Fourteen rows of wiping blades scrub the pool floor from a roller that turns at 106 rpm, so 560,000 rows are needed a year. From the roller's axis, each row is held in a slot that is 5.3 mm wide between radii of 23.05 and 25.55 mm and 1.9 mm wide from there to the core's surface at 27 mm; the core is 226 mm long and closed by a disc at each end, the floor is 44.2 mm away and the housing 49 mm. The blades must follow uneven tiles, leave no unbrushed lines, and stand chlorinated water.

The slot asks for a T: a foot 5 × 2.2 mm under a blade 1.6 mm thick. Moulded flat in soft PVC, the strip needs only a simple two-plate tool. A worn row can be slid out and replaced.

The blade ends at radius 44.9 mm, 0.7 mm past the floor, so it always wipes but bends little. Eight slits, 5 mm wide at a pitch of 26 mm, and a like notch at one end start 2 mm above the core and part the strip into blades that bend one by one over tile edges.

Slits would leave unbrushed lines if all rows matched. They are therefore set 6.5 mm off the middle. Turning every other strip end for end moves its slits by 13 mm, half a pitch, and one tool makes both kinds of row. The foot is pointed over its last 5 mm at each end, so it finds the slot when it is drawn in.

The part in build123d (millimetres):

```python
"""Blade strip. One row of the roller; its blades stand 0.7 past the floor. Every other row is turned end for end, which staggers them."""

import math
from build123d import *

def tan(angle):
    return math.tan(math.radians(angle))


BRUSH_R = 45
BRUSH_HALF = 113
CORE_R = 27
BLADE_PITCH = 26
BLADE_SLIT = 5
BLADE_T = 1.6
FOOT_W, FOOT_H, FOOT_R = 5, 2.2, 23.2  # T foot of a blade strip


def ruled(*wires):
    return Solid.make_loft(wires, ruled=True)


def along(solid):
    """A solid drawn in (x, z) and raised along y."""
    return (Plane.XZ * solid).mirror(Plane.XZ)


def slice_of(points, z0, z1, draft=0):
    """A polygon raised from z0 to z1."""
    face = Face(Wire.make_polygon([(*p, z0) for p in points]))
    if not draft:
        return Solid.extrude(face, (0, 0, z1 - z0))
    e, hand = abs(z1 - z0) * tan(draft), math.copysign(1, face.normal_at().Z)
    ways = [(Vector(*b) - Vector(*a)).normalized() for a, b in zip(points, points[1:] + points[:1])]
    inward = [Vector(-w.Y, w.X) * hand for w in ways]
    top = [Vector(*p, z1) + (a + b) * (e / (1 + a.dot(b))) for p, a, b in zip(points, inward[-1:] + inward, inward)]
    return ruled(face.outer_wire(), Wire.make_polygon(top))


with BuildPart() as strip:
    with BuildSketch():
        with Locations((0, FOOT_R)):
            Rectangle(2 * BRUSH_HALF - 0.4, BRUSH_R - 0.1 - FOOT_R, align=(Align.CENTER, Align.MIN))
        with Locations((BLADE_PITCH / 4, CORE_R + 2)), GridLocations(BLADE_PITCH, 1, 9, 1):
            Rectangle(BLADE_SLIT, BRUSH_R, align=(Align.CENTER, Align.MIN), mode=Mode.SUBTRACT)
    extrude(amount=BLADE_T / 2, both=True)
    end = BRUSH_HALF - 0.2
    right = [(end, -BLADE_T / 2), (end, BLADE_T / 2), (end - 5, FOOT_W / 2)]
    add(along(slice_of([(end - 5, -FOOT_W / 2), *right, *[(-x, z) for x, z in right[::-1]], (5 - end, -FOOT_W / 2)], FOOT_R, FOOT_R + FOOT_H)))

result = strip.part
```
